- Two of these hold a grill's gas pipe, with four valves on it, in front of a sheet-metal heat shield.
- Datum: the pipe's axis. Pipe: 21.3 mm outside diameter, running left to right. Pipe and valves weigh about 2 kg.
- Heat shield: its front face is 24 mm behind the axis and starts 10 mm above it. It has two M4 nuts, one above the other, 22 and 40 mm above the axis.
- Valve stems lie 28 mm above the axis. A cook may push a knob backwards with 50 N; at the outermost knob one bracket takes 63 N.
- The knobs turn in fixed rings with 1 mm of clearance, so the pipe must be adjustable when it is fitted.
- Free room: 30 mm to each side, 25 mm in front of the axis.
- Warm, damp, outdoors. 4,000 a year.

An angle does it: a web across the pipe and a flange flat on the heat shield, in 1.2 mm stainless 304, laser-cut with one bend.

The web has a 21.8 mm hole, set 0.25 mm high so that the pipe rests on its lower edge while it is welded. At least 6 mm of metal stays round the hole.

The shield starts above the pipe, so the bracket reaches up to 48 mm. The flange is 24 mm wide, with its two screw holes 14 mm from the web's outer face. A push on a knob acts 28 mm above the axis, between the two screws at 22 and 40 mm, so it presses the flange onto the shield and does not pry it off. The exception is a push on an outermost knob: the pipe then tips about the nearer bracket and pulls the other one forwards with 63 - 50 = 13 N, which is little for its two M4 screws.

The screw holes are 5.5 mm for M4 screws. That gives 0.75 mm of shift in every direction, to centre the knobs in their rings.

The model, in FreeCAD:

```python
"""Manifold bracket."""

import math

import FreeCAD as App
import Part
from FreeCAD import Vector

T = 1.2
CLEAR = 4.5
CROSS_Y = 34
PIPE_Y = 10
PIPE_D = 21.3
PIPE_SCREWS = [(14, 22), (14, 40)]

y = CROSS_Y - PIPE_Y

# A bent sheet, with an inner radius of T
z = -17
bend = Vector(2 * T, y - 2 * T, z)
diagonal = Vector(-math.sqrt(0.5), math.sqrt(0.5), 0)
p1 = Vector(24, y, z)
p2 = Vector(2 * T, y, z)
p3 = Vector(0, y - 2 * T, z)
p4 = Vector(0, -17, z)
p5 = Vector(T, -17, z)
p6 = Vector(T, y - 2 * T, z)
p7 = Vector(2 * T, y - T, z)
p8 = Vector(24, y - T, z)
profile = Part.Wire([
    Part.LineSegment(p1, p2).toShape(),
    Part.Arc(p2, bend + diagonal * (2 * T), p3).toShape(),
    Part.LineSegment(p3, p4).toShape(),
    Part.LineSegment(p4, p5).toShape(),
    Part.LineSegment(p5, p6).toShape(),
    Part.Arc(p6, bend + diagonal * T, p7).toShape(),
    Part.LineSegment(p7, p8).toShape(),
    Part.LineSegment(p8, p1).toShape(),
])
part = Part.Face(profile).extrude(Vector(0, 0, 48 + 17))

pipe_hole = Part.makeCylinder(
    (PIPE_D + 0.5) / 2, 6, Vector(-3, 0, 0.25), Vector(1, 0, 0)
)
screw_holes = [
    Part.makeCylinder(
        (CLEAR + 1) / 2,  # with play, to centre the knobs in their bezels
        6,
        Vector(sx, y - 3, sz),
        Vector(0, 1, 0),
    )
    for sx, sz in PIPE_SCREWS
]

result = part.cut([pipe_hole] + screw_holes)
Part.show(result)
```
